A wide tile overhangs the narrow base of a tile cutter, and an arm on each side swings out to carry it. From the floor under the arm's pivot, the base offers a ledge 5 mm up, with a boss on it, 9 mm wide and 6 mm high. A screw with a 5 mm shoulder, 6 mm long, seats on the boss, and three disc springs, 10 mm in diameter and 1.2 mm high together, press under its head to hold the arm by friction. The tile's underside is 23 mm above the floor and should be carried at least 90 mm from the pivot. Folded, the arm has a recess about 170 mm long and 18 mm wide. It bears about 40 N, half the weight of a large tile, and gets wet and knocked. 60,000 a year.

If the arm hung from its pivot alone, the tile's weight would lever on one small screw. Its free end therefore has a foot that stands on the floor. The arm is moulded in glass-filled nylon (PA6-GF30), which is stiff and takes knocks.

It reaches 156 mm from the pivot and is 13 mm wide, to fit the recess. The top is 18.5 mm high at the pivot, so the tile passes over it, and climbs to a rounded crest at 22.65 mm, 126 mm out. This is 0.35 mm below the tile's underside, so an overhanging tile tips by that little and then rests there. Beyond the crest it falls away, so a tile's edge can slide on. A fork in the outer part lets the upper limb give a little under the tile.

The slots go right through from side to side, along the mould's pull, and keep the sections thin. The pivot's bore fits over the boss from below and has a seat for the disc springs above.

CAD program (CadQuery, mm):

```python
"""Swing arm."""

import math

import cadquery as cq

PLAY = 0.2  # running clearance of moulded pieces
BED = 21
PARTING = 5
LUG_Z = PARTING
STRIP_T, SEAT_DEPTH = 3, 1
RIDGE_Z = BED - SEAT_DEPTH + STRIP_T
ARM_L = 156
ARM_W = 13
ARM_TOP, ARM_KNEE, ARM_FORK, ARM_CREST, ARM_HEEL, ARM_NOSE = 18.5, -72, -78, -126, -146, 20.5
ARM_LIP = 4 - ARM_L
ARM_SLOTS = [[(ARM_FORK + 4, 9), (-7, 9), (-7, 15), (ARM_FORK + 4, 15.5)],
             [(ARM_LIP, 14.3), (-104, 17), (-104, 18.6), (ARM_CREST, 20), (ARM_LIP, 18)],
             [(-ARM_L - 2, 8), (ARM_LIP, 8), (ARM_LIP, 3), (ARM_HEEL, 3), (ARM_FORK, 8.5), (ARM_FORK, 16.2), (-100, 15.2), (-ARM_L - 2, 11)]]
TREAD_X, TREAD_PITCH, TREAD_COUNT = -150, 5, 4
SPIGOT_D, SPIGOT_H = 9, 6
SHOULDER_D = 5
SHOULDER_L = 6
SPRING_D = 10
SPRING_FITTED = 0.4
SPRING_COUNT = 3  # in series on each pivot, to take up its tolerances
ARM_HEAD_Z = LUG_Z + SPIGOT_H + SHOULDER_L
ARM_SEAT = ARM_HEAD_Z - SPRING_COUNT * SPRING_FITTED


def drafted(outline, depth, y=0):
    """Prism on the XZ plane at y, its walls drawn in by 1 degree along the depth."""
    inset = abs(depth) * math.tan(math.radians(1))
    end = outline.offset2D(-inset, "intersection")[0].moved(cq.Location((0, 0, depth)))
    solid = cq.Solid.makeLoft([outline, end], True)
    return cq.Workplane(obj=solid.moved(cq.Location(cq.Plane.named("XZ", (0, y, 0)))))


def arm_pivot_bore():
    """Seats for the base's boss and the disc springs, and the screw's hole."""
    low, high = SPIGOT_D / 2 + 0.1, LUG_Z + SPIGOT_H + 0.5
    hole, seat = (SHOULDER_D + PLAY) / 2, SPRING_D / 2 + PLAY
    return (
        cq.Workplane("XZ")
        .polyline([(0, LUG_Z), (low, LUG_Z), (low - PLAY, high), (hole + 0.1, high), (hole, ARM_SEAT),
                   (seat, ARM_SEAT), (seat + 0.1, ARM_TOP), (0, ARM_TOP)])
        .close()
        .revolve(360, (0, 0, 0), (0, 1, 0))
    )


def make_arm():
    half, tip = ARM_W / 2, -ARM_L
    side = cq.Wire.makePolygon(
        [cq.Vector(x, z) for x, z in [
            (half + 1, LUG_Z), (half + 1, ARM_TOP), (ARM_KNEE, ARM_TOP), (ARM_CREST, RIDGE_Z),
            (tip, ARM_NOSE), (tip, 0), (ARM_HEEL, 0), (ARM_FORK, LUG_Z)]],
        close=True,
    )
    side = side.fillet2D(100, [v for v in side.Vertices() if ARM_HEEL + 1 < v.X < 0])
    arm = drafted(side, half)

    # Lightening slots, and the fork that lets the upper limb give under a tile
    for corners in ARM_SLOTS:
        slot = cq.Wire.makePolygon([cq.Vector(x, z) for x, z in corners], close=True)
        slot = slot.fillet2D(0.6, slot.Vertices())
        arm = arm.cut(drafted(slot, -half, y=-half))

    # Grip grooves
    slope = (RIDGE_Z - ARM_NOSE) / (ARM_CREST - tip)
    treads = [TREAD_X + k * TREAD_PITCH for k in range(TREAD_COUNT)]
    grooves = (
        cq.Workplane("XZ")
        .pushPoints([(x, ARM_NOSE + slope * (x - tip) + 0.2) for x in treads])
        .circle(0.8)
        .extrude(half)
    )
    arm = arm.cut(grooves).mirror("XZ", union=True)

    plan = (
        cq.Workplane("XY")
        .box(ARM_L, ARM_W, RIDGE_Z, centered=(False, True, False))
        .translate((tip, 0, 0))
        .edges("|Z and <X")
        .fillet(2)
        .union(cq.Workplane("XY").circle(half).extrude(RIDGE_Z))
    )
    return arm.intersect(plan).cut(arm_pivot_bore())


result = make_arm()
```
